- Right-hand upright that carries one end of the shoulder pin of a robot's arm. Datum: x forward from the pedestal's turning axis, heights above the ground.
- Stands on a base plate whose top is at 536 mm and which reaches x = ±130 mm.
- Shoulder pin: 30 mm, at x = −105, height 1,147. A 4 mm dowel sits 22 mm below it, and a 60 mm cap covers both outside.
- The boom, 156 mm wide, swings between this part and its partner, whose inner faces are 158 mm apart.
- Back sheet against x = −131, held by M6 at heights 600 and 850.
- Camera foot on the back edge: M5 at 1,087 and 1,111. Lamp bracket on the outer face: M5 at x = −100 and 10, height 903.
- A sloping front skin passes x = 131 at height 568 and x = 53 at 893.
- Worst load, cylinder at relief pressure: 15 kN up and 4.5 kN forward at the pin.
- Rain and grit; 10 a year.

The pin pulls up close to the back edge and pushes forward 611 mm above the base, so the cheek works as a bent cantilever. I cut it from 15 mm 6061 plate, wide at the foot and narrowing to the pin, with its front edge sloping behind the skin.

A window with 20 mm corners leaves a back leg 39 mm wide and a front leg of about 43 mm. The back leg is the worst place, at the M6 thread at height 600. There the pull is 15 kN plus 4.5 kN × 547 / 188 = 28 kN, on 39 × 15 − 6 × 13 = 507 mm², or 55 MPa. The forward push bends the leg as well, with 2.25 kN × 110 mm on 2,700 mm³, or 92 MPa. The sum is about half the plate's yield.

At the pin, 15 kN on 30 × 15 mm is 33 MPa of bearing pressure. The pin hole is reamed together with the opposite cheek's after welding, so that the two line up.

The model, in CadQuery:

```python
"""Right pedestal cheek, drawn lying flat: x forward from the turning axis, y the height above the ground, z outward from the inner face."""

import math
import cadquery as cq

TURRET_X = -280
PED_Z = 516
PED_TOP = 893
PED_BASE_T = 20
SKIN_T = 2
PED_HALF = 133
PED_BACK_SCREW_Z = (600, 850)
CHEEK_T = 15
CHEEK_BACK = SKIN_T - PED_HALF
VISOR_Z = 920
VISOR_SCREWS = (-100, 10)
REAR_CAMERA_Z = 1147
SHOULDER = (-385, 1147)
KNUCKLE_R = 28
POCKET = 2.5
PIVOT_PIN = 30
CAP_DOWEL_R = 22
PITCH = {3: 0.5, 4: 0.7, 5: 0.8, 6: 1, 8: 1.25, 10: 1.5, 12: 1.75, 20: 2.5}


def outline(z, *corners):
    """A polygon at height z through corners (x, y) or (x, y, fillet radius)."""
    points = [cq.Vector(*c[:2]) for c in corners]
    path = cq.Workplane("XY", origin=(0, 0, z))
    for k, (corner, p) in enumerate(zip(corners, points)):
        bend = [p]
        if len(corner) == 3:
            a = (points[k - 1] - p).normalized()
            b = (points[(k + 1) % len(points)] - p).normalized()
            half, r = math.acos(a.dot(b)) / 2, corner[2]
            bend = [
                p + a * (r / math.tan(half)),
                p + (a + b).normalized() * (r / math.sin(half) - r),
                p + b * (r / math.tan(half)),
            ]
        start = bend[0]
        path = path.lineTo(start.x, start.y) if k else path.moveTo(start.x, start.y)
        if len(bend) == 3:
            path = path.threePointArc(bend[1], bend[2])
    return path.close()


def holes(body, plane, points, d, depth):
    """Holes from points on a face that lies in plane."""
    return body.copyWorkplane(cq.Workplane(plane)).pushPoints(points).hole(d, depth)


def tapped(body, plane, points, m, depth):
    """Blind threads, with the core hole two pitches deeper."""
    body = holes(body, plane, points, m, depth)
    return holes(body, plane, points, m - PITCH[m], depth + 2 * PITCH[m])


PED_FLOOR = PED_Z + PED_BASE_T
SHOULDER_AT = (SHOULDER[0] - TURRET_X, SHOULDER[1])

top, t = SHOULDER[1] + KNUCKLE_R, CHEEK_T
outer = cq.Plane(origin=(0, 0, t), xDir=(1, 0, 0), normal=(0, 0, 1))
back = cq.Plane(origin=(CHEEK_BACK, 0, t / 2), xDir=(0, 1, 0), normal=(-1, 0, 0))

cheek = outline(
    0, (CHEEK_BACK, PED_FLOOR), (110, PED_FLOOR), (44, PED_TOP, 50), (-12, top, 24), (CHEEK_BACK, top, 5)
).extrude(t)
cheek = cheek.cut(outline(0, (-92, 580, 20), (58, 580, 20), (10, 840, 20), (-92, 840, 20)).extrude(t))
cheek = cheek.cut(
    outline(
        t - POCKET, (-118, 950, 8), (18, 950, 8), (-22, 1155, 8), (-56, 1155, 8), (-62, 1092, 40), (-118, 1088, 8)
    ).extrude(POCKET)
)
cheek = holes(cheek, outer, [SHOULDER_AT], PIVOT_PIN, t)
cheek = holes(cheek, outer, [(SHOULDER_AT[0], SHOULDER_AT[1] - CAP_DOWEL_R)], 4, t)
cheek = tapped(cheek, back, [(z, 0) for z in PED_BACK_SCREW_Z], 6, 13)
cheek = holes(cheek, outer, [(x, VISOR_Z - 17) for x in VISOR_SCREWS], 5, t)
cheek = tapped(cheek, back, [(REAR_CAMERA_Z + dz, 0) for dz in (-60, -36)], 5, 11)

result = cheek
```
